The input shaft of a 40:1 reducer takes a motor's torque and drives a bronze wheel: 40 teeth, module 1.1, 20° pressure angle, right-hand, 30 mm between axes. Backlash at the thread should be 0.12.

Measure x from the wheel's middle, away from the motor. The motor's face is at x = -55.5. Its 8 mm shaft stands out 25 and carries a 3 x 3 key.

A 20 x 37 x 9 bearing lies from x = -26 toward the motor, and a 20 mm seal runs between -46 and -39. At the tail, a 12 x 32 x 10 bearing starts at 21.5, and a closed cap begins at 32.7. A 12 x 18 x 1.2 washer is available for it.

The shaft is fitted from the motor end with the wheel already in place. The wheel's throat leaves 14 mm for it to pass.

It runs at 1,400 rpm in oil, with 1.2 N m and 820 N of thrust either way. We make 30,000 a year.

A 44 mm wheel on 30 mm centres leaves a pitch diameter of 16 for the worm. Its single thread has a lead of 3.456 and is 18.2 over the crests, thinned by 0.12 for backlash.

The thread screws through the wheel, but the plain tail has to pass the 14 mm throat. A 13.3 shank leaves 0.35 a side. Its step down to the 12 journal is then only 0.65 wide, so the washer goes between step and bearing. On the input side a 24 mm collar pushes the other bearing directly.

The motor shaft enters a blind 8 mm bore, 25 deep, with 3.5 to spare. The keyway runs out into an 11.4 relief, where the slotting tool can end its stroke. A cone at the mouth leads the seal's lip on.

Sliding on bronze needs a hard, smooth flank. 31CrMoV9 is turned from hardened and tempered bar and nitrided. With no quench to distort the thread, polishing finishes it; journals and bore are ground.

CAD program (CadQuery, mm):

```python
"""Worm shaft, along z, which is the brief's x. The thread is nitrided and polished, so that no quench moves it, instead of case-hardened and ground"""

from math import pi, radians, tan
import cadquery as cq

CENTRES, TEETH, MODULE, PRESSURE_ANGLE = 30, 40, 1.1, 20
LEAD, WHEEL_PITCH_D = pi * MODULE, TEETH * MODULE
WORM_PITCH_D = 2 * CENTRES - WHEEL_PITCH_D
WORM_D, WORM_ROOT_D, WORM_LENGTH = WORM_PITCH_D + 2 * MODULE, 13.4, 24
BACKLASH = 0.12
IN_BEARING = (20, 37, 9)
TAIL_BEARING = (12, 32, 10)
TAIL_WASHER = (12.05, 18, 1.2)  # DIN 988 S: it widens the worm's tail shoulder, which has to pass the wheel's throat
TIGHT, UNDERCUT, UNDERCUT_DEPTH = 0.01, 1, 0.3  # k5 journals, with a round run-out at each shoulder
CHAMFER = 0.5
IN_X = -26
TAIL_X = 21.5
TAIL_CLIP_X = TAIL_X + TAIL_BEARING[2]
IN_BORE, IN_BORE_DEPTH, IN_KEY, IN_KEY_DEPTH = 8, 25, 3, 1.4  # H7; keyed NEMA 23 shafts of 8 carry the DIN 6885 key 3 x 3
RELIEF_D, RELIEF, IN_DRILL = 11.4, 2, 7.8  # the keyway runs out into the relief
CENTRE_HOLE, CENTRE_DEPTH = 3, 2.6
WORM_START, WORM_END, TAIL_SHOULDER_X = -52, TAIL_CLIP_X + CHAMFER, TAIL_X - TAIL_WASHER[2]
SHANK_D, COLLAR_D, COLLAR = 13.3, 24, 3
LIP_CONE_D, LIP_CONE = 17.7, 3.2  # DIN 3760 lead-in for the seal's lip


def turned(outline):
    """A solid of revolution about z from (diameter, z) corners."""
    corners = [(d / 2, z) for d, z in outline]
    return cq.Workplane("XZ").polyline(corners).close().revolve(360, (0, 0, 0), (0, 1, 0))


def drill_point(d):
    """Height of the point of a 140 degree drill."""
    return d / 2 * tan(radians(20))


def undercut(d, z):
    """The grinding wheel's run-out in a journal of diameter d, centred at z."""
    root, half = d / 2 - UNDERCUT_DEPTH, UNDERCUT / 2
    outer = d / 2 + 1
    section = (
        cq.Sketch()
        .polygon([(root, z - half), (outer, z - half), (outer, z + half), (root, z + half), (root, z - half)])
        .vertices("<X")
        .fillet(half - 0.01)
    )
    return cq.Workplane("XZ").placeSketch(section).revolve(360, (0, 0, 0), (0, 1, 0))


def worm_outline(grind=0):
    """The worm shaft's (diameter, z) corners from input to tail, with that much grinding stock on the journals."""
    nose, tail = IN_BEARING[0] + TIGHT + grind, TAIL_BEARING[0] + TIGHT + grind
    half, flank = WORM_LENGTH / 2, (WORM_D - SHANK_D) / 2
    return [(LIP_CONE_D, WORM_START), (nose, WORM_START + LIP_CONE + 1.4 * grind), (nose, IN_X), (COLLAR_D, IN_X),
            (COLLAR_D, IN_X + COLLAR), (SHANK_D, IN_X + 2 * COLLAR), (SHANK_D, -half), (WORM_D, flank - half),
            (WORM_D, half - flank), (SHANK_D, half), (SHANK_D, TAIL_SHOULDER_X), (tail, TAIL_SHOULDER_X), (tail, WORM_END - CHAMFER - grind / 2),
            (TAIL_BEARING[0] - 2 * CHAMFER, WORM_END)]


def worm_gap(d):
    """Width of the gap between two turns of the worm at diameter d."""
    return LEAD / 2 + BACKLASH + (d - WORM_PITCH_D) * tan(radians(PRESSURE_ANGLE))


WORM_UNDERCUTS = [(IN_BEARING[0], IN_X - UNDERCUT / 2), (TAIL_BEARING[0], TAIL_SHOULDER_X + UNDERCUT / 2)]

path = cq.Wire.makeHelix(LEAD, LEAD, WORM_PITCH_D / 2)
turn = (
    cq.Workplane("XZ")
    .polyline([(d / 2, way * worm_gap(d) / 2) for d, way in ((WORM_ROOT_D, -1), (WORM_D + 0.6, -1), (WORM_D + 0.6, 1), (WORM_ROOT_D, 1))])
    .close()
    .sweep(path, isFrenet=True)
)

worm = turned([(0, WORM_START), *worm_outline(), (CENTRE_HOLE, WORM_END), (0, WORM_END - CENTRE_DEPTH)])
for k in range(-4, 4):
    worm = worm.cut(turn.translate((0, 0, k * LEAD)))
for d, z in WORM_UNDERCUTS:
    worm = worm.cut(undercut(d, z))

# The motor shaft's bore, with its keyway and run-out
floor = WORM_START + IN_BORE_DEPTH
relief = floor - RELIEF
bore = turned([(0, WORM_START), (IN_BORE + 2 * CHAMFER, WORM_START), (IN_BORE, WORM_START + CHAMFER), (IN_BORE, relief), (RELIEF_D, relief),
               (RELIEF_D, floor), (IN_DRILL, floor), (IN_DRILL, floor + 0.5), (0, floor + 0.5 + drill_point(IN_DRILL))])
keyway = cq.Workplane("XY", origin=(0, 0, WORM_START)).box(
    IN_BORE / 2 + IN_KEY_DEPTH, IN_KEY, relief - WORM_START, centered=(False, True, False)
)

result = worm.cut(bore).cut(keyway)
```
